Closes the front 128 mm of an open server tray and carries an expansion card's fittings. X from the tray's front, Y from its lower side, Z from its floor, mm.

- Top limit Z42.5.
- Tray walls: inner faces Y1/170.6, tops at Z41.5 as far as X26 and Z28 behind; M3 screws from outside at (X,Z) (20,32.5) and (120,21). The front panel's ledge reaches Z20.5 at X9–10, Y7.7–81.8.
- Latch below Z28.5 at X4–15, Y1–4, swinging in for release to Y7.1 at X5 and Y6.4 at X10: keep clear.
- Riser board: X29–145, top Z40.8 as far as X118 and Z29.8 behind, lower edge held in a slot on the main board; back face Y12.7, M3 at (X,Z) (35,35.7) and (105.5,35.7). Cards are pressed into it toward -Y, at Z21.5, in a soldered slot 7.5 wide at X54.5–143.5.
- Low-profile card bracket: sheet at X10.5, centred Z27.8; tongue 10.19 wide ending at Y6.6; flange on Y85.8, M3 at X5.3, Z36.5.
- A blanking plate below has 2.8 mm locating holes at (X,Y) (6,105) and (6,158).
- Gasket strip 6x134x2, centred (31,92), at most 2 proud.
- Cooling air enters near the front: grilles at least half open.
- 30,000 yearly.

So many fittings in one place suit a single pressing: 0.8 mm galvanised steel from a progressive die, with every bracket folded from the sheet.

Flanges drop inside the tray's walls to meet the screws. The front ones end at Z 29.2, 0.7 mm above the latch. Since 0.8 mm can't hold a thread, each M3 hole is a drawn collar 1 mm high, which gives 3.6 turns.

Two tabs, turned down from the plate's openings, hold the riser. A web folded from the rear edge backs it at Y 12.7, so pressing in a card doesn't bend it about its upper screws. The web ends at Z 26, 0.75 mm above the card slot: any lower, its bare steel edge would cross the back of the slot's contacts, where it could short them or stand on their solder tails. It still bears on 3.8 mm of the riser. The front lip folds into a slotted foot for the bracket's tongue and a tab for its screw.

The grille is 5 mm squares at 6 by 6.05 mm pitch, 69% open, with webs of at least 1 mm, thicker than the sheet, as the punches need. For that the foot's vents lie at Y 4.5, where the upper one leaves 1.2 mm beside the notch above the foot's bend; at Y 5 it would leave only 0.7 mm. A bead pressed 1 mm inward seats the gasket, which then stands 1 mm proud. Two half-sheared pegs, 2.5 mm across, locate the blanking plate.

CAD program (build123d, mm):

```python
"""Front cover."""

from math import radians, tan
from build123d import *

WIDTH = 171.6
HEIGHT = 42.5
MID = WIDTH / 2
T, S = 1.0, 0.8  # the tray's sheet and the cover's
RELIEF = 1.2
COLLAR_H = 1.0
WALL_H = 28
CHEEK_L = 26
LEDGE_L = 10
COVER_L, COVER_EDGE = 128, 170.2
VENT, VENT_PITCH, VENT_ROWS, VENT_SHORT_ROWS, VENT_X = 5, 6.05, 27, 16, (7.5, 13.5, 19.5)
LIP_Z, LIP_END, LIP_VENT_Y, LIP_VENT_Z, LIP_VENTS = 36.2, 83, 77.2, 38.4, 12
LIP_RETURN = (23.5, 80)  # closes the shield from the lip back to the card's bracket
FOOT_Z, FOOT_Y, FOOT_VENT = 25.8, 9.3, (2.8, 5.2)
BEAD, BEAD_AT, BEAD_H = (6.5, 139), (31, 91), 1
LABEL, LABEL_AT, LABEL_H = (19, 35), (51.5, 40.5), 0.5
COVER_NOTCH = ((26, 44), (0, 15))
COVER_WINDOWS = [((50, 65), (10, 18)), ((71, 87), (14.5, 28.5)), ((94, 117), (8, 23.2))]
COVER_SCREWS, COVER_FLANGE_Z = [(20, 32.5), (120, 21)], (29.2, 17)  # (X, Z) in both walls; the front flange stays 0.7 off the latch's hook
COVER_PEGS, PEG_D, PEG_H = [(6, 105), (6, 158)], 2.5, 0.45
TONGUE_W = 10.19
BRACKET_X, BRACKET_Y, BRACKET_Z, BRACKET_SCREW = 10.5, 85.8, 27.8, (5.3, 36.5)
PCIE_KEY = (69, 13.5)
RISER_T = 1.57
RISER_BACK = PCIE_KEY[1] - RISER_T / 2
RISER_SCREWS, RISER_SCREW_Z, RISER_TAB_W, RISER_TAB_Z = (35, 105.5), 35.7, 15, 32
RISER_WEB = (4.8, 26)  # (Y, Z) of the cover's web that backs the riser, above the solder tails of its card slot
UP = (Align.CENTER, Align.CENTER, Align.MIN)
CUT = Mode.SUBTRACT


def in_walls(spots, depth=0):
    """Planes at (X, Z) in both side walls, so deep from outside, that look inward."""
    return [Plane((x, y, z), z_dir=(0, way, 0)) for x, z in spots for y, way in ((depth, 1), (WIDTH - depth, -1))]


COVER_COLLARS = (in_walls(COVER_SCREWS, T + S) + [Plane((x, RISER_BACK - S, RISER_SCREW_Z), z_dir=(0, -1, 0)) for x in RISER_SCREWS]
                 + [Plane((BRACKET_SCREW[0], BRACKET_Y - S, BRACKET_SCREW[1]), z_dir=(0, -1, 0))])


def under_top(x, y, t=S):
    """The plane under the cover's plate, looking down."""
    return Plane((x, y, HEIGHT - t), x_dir=(1, 0, 0), z_dir=(0, 0, -1))


def block(xs, ys, zs, mode=Mode.ADD):
    """A box between three pairs of limits."""
    with Locations((min(xs), min(ys), min(zs))):
        Box(*(abs(b - a) for a, b in (xs, ys, zs)), align=Align.MIN, mode=mode)


def prism(sketch, span, mode=Mode.ADD):
    """A sketch on a main plane, extruded between two coordinates of the third axis."""
    way = Vector(*map(abs, sketch.faces()[0].normal_at()))
    extrude(sketch.moved(Location(way * span[0])), span[1] - span[0], dir=way, mode=mode)


def band(plane, points, radius, width):
    """A sketch of even width along a middle line with round corners."""
    points = [Vector(point) for point in points]
    with BuildSketch(plane) as section:
        with BuildLine():
            last = points[0]
            for before, corner, after in zip(points, points[1:], points[2:]):
                back, ahead = (before - corner).normalized(), (after - corner).normalized()
                reach = radius / tan(radians(back.get_angle(ahead)) / 2)
                Line(last, corner + back * reach)
                last = corner + ahead * reach
                TangentArc(corner + back * reach, last, tangent=-back)
            Line(last, points[-1])
        trace(line_width=width)
    return section.sketch


def bent(plane, points, span, t=S, r=None):
    """Sheet that follows a middle line on the plane."""
    prism(band(plane, points, (r or t) + t / 2, t), span)


def around(middle, size):
    return middle - size / 2, middle + size / 2


def collars(planes):
    """Drawn collars, tapped M3."""
    with Locations(*planes):
        Cylinder((3 + S) / 2, COLLAR_H, align=UP)
        with Locations((0, 0, -S)):
            Cylinder(1.5, S + COLLAR_H, align=UP, mode=CUT)


def emboss(plane, size, r, h, t=S):
    """A flat top of that size, raised h on walls of 45 degrees."""
    for drop, mode in ((0, Mode.ADD), (t, CUT)):
        with BuildSketch(plane.offset(-drop)) as foot:
            if size[0] == 2 * r:
                Circle(r + h)
            else:
                RectangleRounded(size[0] + 2 * h, size[1] + 2 * h, r + h)
        extrude(foot.sketch, h, taper=45, mode=mode)


def pegs(planes, t=S):
    """Half-sheared locating pegs."""
    with Locations(*planes):
        Cylinder(PEG_D / 2, PEG_H, align=UP)
        with Locations((0, 0, -t)):
            Cylinder(PEG_D / 2, PEG_H, align=UP, mode=CUT)


h = S / 2
top, fold, rear = HEIGHT - h, 2 * S + 1, COVER_L - 2 * S  # fold: a bend and its relief
plate, inner = (HEIGHT - S, HEIGHT), T + h
tab_y = RISER_BACK - h
with BuildPart() as cover:
    block((fold, rear), (T + fold, WIDTH - T - fold), plate)
    block((0, CHEEK_L / 2), (LIP_END + RELIEF, WIDTH), plate)
    block((CHEEK_L + RELIEF, COVER_SCREWS[1][0] - 7 - RELIEF), (MID, COVER_EDGE), plate)
    # side flanges: the screwed ones lie inside the tray's walls, the middle one over the lower wall
    front_z, rear_z = COVER_FLANGE_Z
    split = COVER_WINDOWS[1][0][1]
    for span, y, z in (((fold, CHEEK_L), inner, front_z), ((COVER_NOTCH[0][1], split), h + 0.2, WALL_H + 0.5), ((split + RELIEF, rear), inner, rear_z),
                       ((CHEEK_L / 2 + RELIEF, CHEEK_L), WIDTH - inner, front_z), ((COVER_SCREWS[1][0] - 7, rear), WIDTH - inner, rear_z)):
        bent(Plane.YZ, [(MID, top), (y, top), (y, z)], span)
    bent(Plane.XZ, [(rear - 1, top), (COVER_L - h, top), (COVER_L - h, HEIGHT - 5)], (RISER_WEB[0], WIDTH - 30))
    block((COVER_L - S, COVER_L), (RISER_WEB[0], RISER_BACK), (RISER_WEB[1], HEIGHT - 5))
    # the front lip frames the card bay: a tab for the bracket's screw, and a foot with a slot for its tongue
    bent(Plane.XZ, [(fold, top), (h, top), (h, LIP_Z)], (T + fold, LIP_END))
    block((0, S), (LIP_RETURN[0] - RELIEF, LIP_RETURN[1] + RELIEF), (LIP_Z, LIP_Z + S), CUT)
    bent(Plane.XZ, [(h, LIP_VENT_Z), (h, LIP_Z - h), (LEDGE_L, LIP_Z - h)], LIP_RETURN)
    bent(Plane.XY, [(h, LIP_END - 1.5), (h, BRACKET_Y - h), (BRACKET_X - 1.3, BRACKET_Y - h)], around(BRACKET_SCREW[1], 6.4))
    block((0, S), (T + 0.5, FOOT_Y - fold + h), (FOOT_Z, HEIGHT - fold))
    bent(Plane.XY, [(h, T + 0.5), (h, FOOT_Y), (BRACKET_X + 3, FOOT_Y)], (FOOT_Z, LIP_Z - RELIEF))
    block((BRACKET_X - 3, BRACKET_X + 3), around(FOOT_Y, S), (BRACKET_Z - TONGUE_W / 2 - 2, FOOT_Z))
    block(around(BRACKET_X, S + 0.4), around(FOOT_Y, S), around(BRACKET_Z, TONGUE_W + 0.6), CUT)
    with BuildSketch(Plane.YZ):
        with Locations((4.5, FOOT_Z + 7.2)), GridLocations(0, FOOT_VENT[1] + 1.1, 1, 2):  # 1.2 off the notch above the foot's bend
            Rectangle(*FOOT_VENT)
        with Locations(*[(LIP_VENT_Y - k * VENT_PITCH, LIP_VENT_Z) for k in range(LIP_VENTS)]):
            Rectangle(VENT, VENT, align=(Align.CENTER, Align.MIN))
    extrude(amount=fold, mode=CUT)
    with BuildSketch(Plane.XY.offset(plate[0])):
        rows = [MID + (k - VENT_ROWS // 2) * VENT_PITCH for k in range(VENT_ROWS)]
        with Locations(*[(x, y) for x in VENT_X for y in rows[:VENT_SHORT_ROWS if x == VENT_X[0] else None]]):
            Rectangle(VENT, VENT)
    extrude(amount=S, mode=CUT)
    for xs, ys in [COVER_NOTCH, *COVER_WINDOWS]:
        block(xs, ys, plate, CUT)
    # two tabs, turned down out of the windows, carry the riser
    for x, root in zip(RISER_SCREWS, (COVER_NOTCH[1][1], COVER_WINDOWS[2][1][0])):
        bent(Plane.YZ, [(root, top), (tab_y, top), (tab_y, RISER_TAB_Z)], around(x, RISER_TAB_W))
    emboss(under_top(*BEAD_AT), BEAD, 2, BEAD_H)
    emboss(under_top(*LABEL_AT), LABEL, 3, LABEL_H)
    pegs([under_top(*at) for at in COVER_PEGS])
    collars(COVER_COLLARS)

result = cover.part
```
